A drive box must come off a rehabilitation glove by hand for washing; this part joins the two. Datum: on the back of the glove under the box's middle, x to the fingertips, y to the thumb, z up. The box's underside lies at z = 2 and its floor is 2 mm thick. The floor has four slots, 11.6 mm long and 6.6 wide, which start at x = -26 (y = ±18) and x = -5 (y = ±21) and run forward. The floor's top has dimples 0.4 mm deep, 6.3 to 8 mm behind each slot's start. The box drops on and slides forward. In use it is pulled forward with about 23 N and its rear is lifted. A strap 16 mm wide and 1 mm thick passes beneath, centred at x = -15 and turned 15° clockwise seen from above; it takes about 22 N, and 48 N in a spasm. 30 a year.

The catches bend every time the box comes off, and the part is washed with the glove. Sintered PA12 bears both and needs no support under the hooks.

A flange of 41 × 56 mm, 0.8 mm thick, spreads the load over a row of stitches all round. Between glove and box there are only 2 mm. The strap takes 1 mm, so the bridge over it is 1 mm thick, between walls 6 mm wide. Two bars, also 2 mm high, carry the box. Grooves 0.2 mm deep keep the thread clear of its floor.

Each catch has a 3 mm stem and a hook 8 mm long, 6 wide and 1.2 thick, pointing to the wrist. The forward pull thus drives the box against the stems and can't unhook it. A barb drops 0.3 mm into the dimple and holds the box when nothing pulls. The hooks' strength in a spasm is to be tested.

CAD program (CadQuery, mm):

```python
"""Shoe. A sewing flange with a bridge over the strap and two bars for the box to stand on. The forward pull in use seats the box on the catches' stems,
and when nothing pulls, a push of about 30 N toward the wrist takes it off, so that the glove can be washed or changed."""

import cadquery as cq

WALL = 2
EDGE = 0.4  # chamfer on the front top edge of each stem
PAD_T = 2
SHOE_X, SHOE_L, SHOE_W, SHOE_T = -15.5, 41, 56, 0.8
SHOE_RIM, SHOE_HOLE, SHOE_STITCHES = 4, 1.2, (7, 9)
SHOE_WINDOW, BAR_L = (14, 20), 6
CATCHES = [(-26, 18), (-5, 21)]  # the back of each stem, to the left and the right, close to where the strap leaves the shoe
CATCH_W, STEM_L, CATCH_L, CATCH_T = 6, 3, 8, 1.2
CATCH_PLAY, BARB, BARB_AT = 0.2, 0.3, 6.7
STRAP_W, STRAP_T, STRAP_PLAY = 16, 1, 0.2
STRAP_X, STRAP_ANGLE = -15, -15
STRAP_FAR = (47, 53.5)
BRIDGE_WALL, STRAP_STITCHES = 6, (3.5, 28)  # the shoe's bridge over it; the pitches of the holes there, across and along
THREAD_GROOVE = 0.8  # wide, along each row of holes in the bridge

STRAP = cq.Plane(cq.Location((STRAP_X, 0, 0), (0, 0, 1), STRAP_ANGLE))


def strap_band(margin, thickness):
    """The strap's way across the hand."""
    return cq.Workplane(STRAP).rect(STRAP_W + 2 * margin, 2 * max(STRAP_FAR) + 2 * STRAP_T).extrude(thickness)


def rounded_plate(x, length, width, radius, thickness):
    return cq.Workplane("XY", origin=(x, 0, 0)).rect(length, width).extrude(thickness).edges("|Z").fillet(radius)


def flange(thickness):
    window = rounded_plate(SHOE_X, *SHOE_WINDOW, SHOE_RIM, thickness)
    return rounded_plate(SHOE_X, SHOE_L, SHOE_W, SHOE_RIM, thickness).cut(window)


floor = PAD_T + WALL
under, top = floor + CATCH_PLAY, floor + CATCH_PLAY + CATCH_T
(back, _), (front, _) = CATCHES

bridge = flange(PAD_T).intersect(strap_band(STRAP_PLAY + BRIDGE_WALL, PAD_T))
shoe = flange(SHOE_T).union(bridge)
for x in (back + STEM_L - BAR_L / 2, front + BAR_L / 2):
    shoe = shoe.union(rounded_plate(x, BAR_L, SHOE_W - 2 * SHOE_RIM, 1, PAD_T))
shoe = shoe.cut(strap_band(STRAP_PLAY, STRAP_T))

along, across = SHOE_STITCHES
base = cq.Workplane("XY", origin=(SHOE_X, 0, 0))
shoe = (
    shoe
    .cut(base.rarray((SHOE_L - 2 * SHOE_RIM) / (along - 1), SHOE_W - SHOE_RIM, along, 2).circle(SHOE_HOLE / 2).extrude(PAD_T))
    .cut(base.rarray(SHOE_L - SHOE_RIM, (SHOE_W - 3 * SHOE_RIM) / (across - 1), 2, across).circle(SHOE_HOLE / 2).extrude(PAD_T))
    .cut(cq.Workplane(STRAP).rarray(*STRAP_STITCHES, 3, 2).circle(SHOE_HOLE / 2).extrude(PAD_T))
)

# grooves keep the thread clear of the box
rim_groove = (
    cq.Workplane("XY", origin=(SHOE_X, 0, STRAP_T + SHOE_T))
    .rect(SHOE_L - SHOE_RIM + THREAD_GROOVE, SHOE_W - SHOE_RIM + THREAD_GROOVE)
    .rect(SHOE_L - SHOE_RIM - THREAD_GROOVE, SHOE_W - SHOE_RIM - THREAD_GROOVE)
    .extrude(PAD_T)
)
strap_grooves = (
    cq.Workplane(STRAP)
    .workplane(offset=STRAP_T + SHOE_T)
    .rarray(*STRAP_STITCHES, 1, 2)
    .rect(2 * STRAP_STITCHES[0], THREAD_GROOVE)
    .extrude(PAD_T)
)
shoe = shoe.cut(rim_groove).cut(strap_grooves)

catch_profile = [
    (0, PAD_T), (STEM_L, PAD_T), (STEM_L, top - EDGE), (STEM_L - EDGE, top), (-CATCH_L, top), (-CATCH_L, under + CATCH_PLAY),
    (-BARB_AT - BARB, floor - BARB), (-BARB_AT, floor - BARB), (-BARB_AT + BARB + CATCH_PLAY, under), (0, under),
]
for x, y in CATCHES:
    for side in (y, -y):
        catch = cq.Workplane("XZ", origin=(x, side, 0)).polyline(catch_profile).close().extrude(CATCH_W / 2, both=True)
        shoe = shoe.union(catch)

result = shoe
```
